A drive rod in a robot arm has an eye with roller bearings at each end. Each eye turns on a 25 mm pin that is bolted to the face of a crank or lever. Something must fill the gap between bearing and face, so that the nut can clamp them together and the eye turns freely.

- The gap along the pin is 2 mm.
- On one side lies the bearing's inner ring, 36 across, under a 0.3 mm steel sealing ring, 46 across, whose outer part must stay free to spring.
- On the other side is a flat machined face with a 25 mm bore.
- An M20x1 nut clamps the stack with up to 30 kN.
- Open to coolant mist.
- Two per arm, 1,600 a year.

A gap of 2 mm is a stock sheet thickness, so the piece is a plain ring, laser-cut from 2 mm S355 with no turning. It is then tumbled, because a burr under the nut's clamping force would tilt the bearing ring, and zinc-plated against the mist.

The bore is 25.2, which slides over the pin. The outside is my choice: 33. It has to stay inside the 36 mm face of the inner ring, or it would press on the springing part of the seal. A narrower ring would load the sheet more than it needs to. At 33 the ring has 356 mm² of section, so 30 kN makes 84 MPa, about a quarter of the steel's yield.

The part in CadQuery (millimetres):

```python
"""Rod spacer."""

import cadquery as cq

PLAY = 0.04
THIN = 2
PIVOT = (25, 47, 15)  # tapered roller bearing 32005
ROD_PIN_OUTSIDE = 33

result = (
    cq.Workplane("XY")
    .circle(ROD_PIN_OUTSIDE / 2)
    .circle((PIVOT[0] + 0.2) / 2)
    .extrude(THIN)
)
```
